A subsoiler's mast is propped from behind by two of these members, 600 a year. Take the M20 bolt at the rear lug as datum: the M20 neck bolt lies 551 mm forward and 375 mm up. The seat at the lug faces the machine's centreline; the seat at the neck, on the mast bar's inner side, is parallel to it and 343.5 mm nearer the centre. At the neck only 53 mm is free between the mast bars, for both members and whatever keeps them apart. A stone strike compresses each member with 60 kN along the line between its bolts. It works outdoors.

Both seats are parallel but far apart sideways, so a flat bar with two opposite bends fits them without welded ends. The bends leave the bar about 36 mm off the line of force. With 60 × 16 mm section, 60 kN × 36 mm/2,560 mm³ plus 60 kN/960 mm² gives about 900 MPa, taking the end joints as free to turn. S355 is out. Wear plate of 450 HB yields near 1,200 MPa.

The narrow neck rules out a much thicker bar: two at 16 mm leave 21 mm between them.

Hard plate is bent cold, so the inner radius is 64 mm, four thicknesses. The bend lines lie 85 mm from the holes, so that the flats span the press brake's die. The blank is laser-cut with 30 mm end radii, and the 21 mm holes, 666 mm apart in side view, are drilled after bending. It is painted, except for the clamped faces at the neck.

The part in CadQuery (millimetres):

```python
"""Brace. The origin lies on the lug's seat, at its bolt's axis; x runs toward the neck bolt in side view, z toward the machine's centreline."""

import math
import cadquery as cq

BOX_H = 100
YOKE_W, BAR_T = 85, 16  # the mast's yoke is 1 mm inside the limits of ISO 730 category 2, 86 outside and 52 inside
MAST_LEAN = 10
MAST_FOOT = (-132, 103)
NECK_AT = 428
BEND_R = 4 * BAR_T  # the least that hard plate takes cold
LUG_X = 370
LUG_Y = 345
LUG_HOLE_Z = 50
BRACE_W, BRACE_FLAT = 60, 85  # the flat ends span the press brake's die
BRACE_CRANK = LUG_X - YOKE_W / 2 + BAR_T
HOLE = {12: 13, 16: 17, 20: 21}
lean = math.radians(MAST_LEAN)
NECK = cq.Vector(*MAST_FOOT) + cq.Vector(-math.sin(lean), math.cos(lean)) * NECK_AT
BRACE_FOOT = cq.Vector(LUG_Y, BOX_H + LUG_HOLE_Z)
BRACE_L = (NECK - BRACE_FOOT).Length
BRACE_ENDS, BRACE_BENDS = (-BRACE_W / 2, BRACE_L + BRACE_W / 2), (BRACE_FLAT, BRACE_L - BRACE_FLAT)
BRACE_HOLES = [(0, 0), (BRACE_L, 0)]

crank = BRACE_CRANK
width = BRACE_W
thick = BAR_T

(foot, head), (low, high) = BRACE_ENDS, BRACE_BENDS
lead = thick / 2 * math.tan(math.atan2(crank, high - low) / 2)
inside = [(low - lead, thick), (high + lead, crank)]
outside = [(low + lead, 0), (high - lead, crank + thick)]


def bend_edges(corners):
    """The edges across the bar at two corners of its profile."""
    first, second = [cq.selectors.NearestToPointSelector((x, 0, z)) for x, z in corners]
    return first + second


plan = (
    cq.Workplane("XY")
    .moveTo((foot + head) / 2, 0)
    .slot2D(head - foot, width)
    .pushPoints(BRACE_HOLES)
    .circle(HOLE[20] / 2)
    .extrude(crank + thick)
)

result = (
    cq.Workplane("XZ")
    .polyline([
        (foot, 0), outside[0], inside[1], (head, crank),
        (head, crank + thick), outside[1], inside[0], (foot, thick),
    ])
    .close()
    .extrude(width, both=True)
    .edges(bend_edges(inside))
    .fillet(BEND_R)
    .edges(bend_edges(outside))
    .fillet(BEND_R + thick)
    .intersect(plan)
)
```
